In a record player's drive, a tension spring keeps the rubber wheel pressed to the platter, and this piece anchors the spring's fixed end. It stands on a 1.52 mm steel plate with a 3.6 mm hole. The spring ends in a full loop of 0.5 mm wire, 4.5 mm inside, which must sit 9.9 mm above the plate; the pull is 3 N, and the spring's other end, 36 mm away, rises up to 6.8 mm when the speed is changed. Ten thousand are needed a year, for dry indoor use.

The spring slopes up by as much as 11 degrees, so the loop has to be held in height as well as sideways. A groove does that: 4.05 mm across and 1.2 mm wide, centred 9.9 mm above the plate, in a 5 mm shank. The loop is sprung over the 5 mm tip, which is larger than its 4.5 mm inside, and so can't slip off by itself.

Strength is no issue: 3 N at 9.9 mm bends the 5 mm shank at about 2.4 MPa. An 8 mm foot, 1 mm thick, keeps the post square on the plate, and a 3.5 mm tail is riveted over beneath.

It is cold-headed from soft C10C steel, with the groove rolled in, and zinc plated.

CAD program (CadQuery, mm):

```python
"""Post."""

import cadquery as cq

THICK = 1.52
TAIL = 3.5
TAIL_HEAD = 5.2
TAIL_RISE = 1


def stepped(z, *steps):
    """The (r, z) profile of a round piece that rises from z in (diameter, length) steps."""
    profile = [(0, z)]
    for d, length in steps:
        profile += [(d / 2, z), (d / 2, z + length)]
        z += length
    return profile + [(0, z)]


def turned(profile):
    return cq.Workplane("XZ").polyline(profile).close().revolve(360, (0, 0, 0), (0, 1, 0))


POST = ((8, 1), (5, 8.3), (4.05, 1.2), (5, 1.5))

result = turned(stepped(-THICK - TAIL_RISE, (TAIL_HEAD, TAIL_RISE), (TAIL, THICK), *POST))
```
